Inside the front of a robot's ABS shell, one piece must hold an ultrasonic module and a speaker. 100 a year; no fastening may show outside.

Datum: midway between the shell's two 18 mm sensor holes, on the vertical plane through the shell's foremost point; x right, y up.

- Shell: 2.8 mm wall, crowned at R900, leaning back 1.5°; its outer face is 0.5 behind the datum.
- Module: 45 x 20 board, two cans 16 across and 12 long, 26 apart, ending flush with the shell. Screws (1.7 mm) at (-20.5, -8) and (20.5, 8). Crystal and solder tails stand between the cans. A plug 10.2 wide leaves upward to y = 24.
- Speaker: 70 x 31, mouth 56 x 26, M3 screws on 63 x 24.
- Three slots 139 x 7, 14 apart, the middle one at y = 30, backed by cloth 146 x 37 x 0.5.
- Keep clear: 9 mm round (-60, 1), 6.5 round (-41, -1).
- Room: y from -18 to 54.

The piece has to fit a crowned, leaning wall in front and carry flat parts behind. I print it in ABS with its flat back on the bed. Being the shell's own plastic, it can be solvent-cemented, so no screw shows.

The back lies 12.5 mm behind the datum, which brings the 12 mm cans flush with the shell. The front follows the shell's inside with 0.1 mm for cement. A 0.5 mm recess, 147 x 37.6, takes the cloth.

The outline is a T: a 156 x 42 plate behind the slots and a 52 x 26 pad for the module. A full rectangle would run into the two keep-clear circles. The cans get 16.5 mm holes, and a 13 x 21 window between them frees crystal and solder tails.

The speaker sits at x = 42, so its edge at x = 7 clears the plug's at 5.1. Its screws go into heat-set inserts 4 mm long; the thinnest corner there still has about 4.5 mm.

The part in CadQuery (millimetres):

```python
"""Front holder. Cemented inside the skirt; carries the ultrasonic module and the speaker"""

import math
import cadquery as cq

GLUE = 0.1
INSERT = (4, 4)  # M3 heat-set insert
SKIRT_Z = 18
SHOULDER_Z = 92
SHELL_WALL = 2.8
DRAFT = 1.5
CROWN_R = 900
SHELL_FRONT = -165
SLOT_Z = 67.5
SONAR_Z = 37.5
SONAR_PITCH = 26
CAN_D = 16
SONAR_SCREWS = [(-20.5, -8), (20.5, 8)]
SONAR_PILOT = 1.3
SONAR_RELIEF = (13, 21)  # a window between the cans, for the crystal and the header's solder tails
HOLDER_BACK = 12.5  # behind the datum
BAFFLE, BAFFLE_Z, SONAR_PAD = (156, 42), 68.5, (52, 26)
CLOTH = (146, 37, 0.5)
SPEAKER_SCREWS = (63, 24)
SPEAKER_MOUTH = (56, 26)
SPEAKER_X = 42  # beside the ultrasonic sensor's plug


def grid(sizes, x=0, y=0):
    """The four corners of a hole pattern about x, y."""
    a, b = sizes if isinstance(sizes, tuple) else (sizes, sizes)
    return [(x + i * a / 2, y + j * b / 2) for i in (-1, 1) for j in (-1, 1)]


def lean(z):
    """How far the skirt's draft has drawn it in at height z."""
    return (min(z, SHOULDER_Z) - SKIRT_Z) * math.tan(math.radians(DRAFT))


FRONT_ARC = (SHELL_FRONT + CROWN_R, CROWN_R)


def skirt_room(arc, inset):
    """The cone of the skirt's inside, placed from the datum, which is SONAR_Z above the floor."""
    low, high = arc[1] - inset - lean(SKIRT_Z), arc[1] - inset - lean(SHOULDER_Z)
    cone = cq.Solid.makeCone(
        low,
        high,
        SHOULDER_Z - SKIRT_Z,
        cq.Vector(0, SKIRT_Z - SONAR_Z, -arc[1]),
        cq.Vector(0, 1, 0),
    )
    return cq.Workplane(obj=cone)


middle = SLOT_Z - SONAR_Z
back = cq.Workplane("XY", origin=(0, 0, -HOLDER_BACK))

pad = back.rect(*SONAR_PAD).extrude(HOLDER_BACK).edges("|Z").fillet(3)
baffle = (
    back.center(0, BAFFLE_Z - SONAR_Z)
    .rect(*BAFFLE)
    .extrude(HOLDER_BACK)
    .edges("|Z")
    .fillet(3)
)
cans = back.rarray(SONAR_PITCH, 1, 2, 1).circle(CAN_D / 2 + 0.25).extrude(HOLDER_BACK)
relief = back.rect(*SONAR_RELIEF).extrude(HOLDER_BACK)
pilots = back.pushPoints(SONAR_SCREWS).circle(SONAR_PILOT / 2).extrude(HOLDER_BACK)
mouth = back.center(SPEAKER_X, middle).slot2D(*SPEAKER_MOUTH).extrude(HOLDER_BACK)
inserts = (
    back.pushPoints(grid(SPEAKER_SCREWS, SPEAKER_X, middle))
    .circle(INSERT[0] / 2)
    .extrude(HOLDER_BACK)
)

recess = (
    cq.Workplane("XY", origin=(0, middle, -HOLDER_BACK))
    .box(CLOTH[0] + 1, CLOTH[1] + 0.6, HOLDER_BACK, centered=(True, True, False))
    .cut(skirt_room(FRONT_ARC, SHELL_WALL + CLOTH[2] + GLUE))
)

result = (
    pad.union(baffle)
    .cut(cans)
    .cut(relief)
    .cut(pilots)
    .cut(mouth)
    .cut(inserts)
    .intersect(skirt_room(FRONT_ARC, SHELL_WALL + GLUE))
    .cut(recess)
)
```
